Between the back of a small ferrite core and the plastic holder behind it, something must keep the core pressed forward on its stop while the gap varies from 0.8 to 1.2 mm from one sensor to the next. Taking the common axis as datum, the core has a 1.5 mm hole through which the holder's 1.35 mm peg slides, the holder's face is 3.8 mm across, and two fine coil wires pass 2.5 mm off the axis and must not be pinched. The pad must also hold core and holder together on the bench until resin is poured round them; 200,000 a year.

A hard spacer would either rattle or crack the core as the gap varies, so this is a ring of closed-cell foam tape with adhesive on both faces, which joins core and holder on the bench.

It is 1.5 mm thick. In a gap of 0.8 to 1.2 mm it stays squeezed by 0.3 to 0.7 mm, so it always pushes.

The outside diameter of 4.5 mm covers the holder's face and stops 0.25 mm short of the wires' centres. The 1.5 mm hole matches the core's and clears the peg. That leaves a web 1.5 mm wide, as wide as the tape is thick, which a steel-rule die cuts cleanly.

The part in CadQuery (millimetres):

```python
"""Core pad."""

import cadquery as cq

CORE_HOLE = 1.5
PAD_D = 4.5
PAD_T = 1.5

result = (
    cq.Workplane("XY")
    .circle(PAD_D / 2)
    .circle(CORE_HOLE / 2)
    .extrude(PAD_T)
)
```
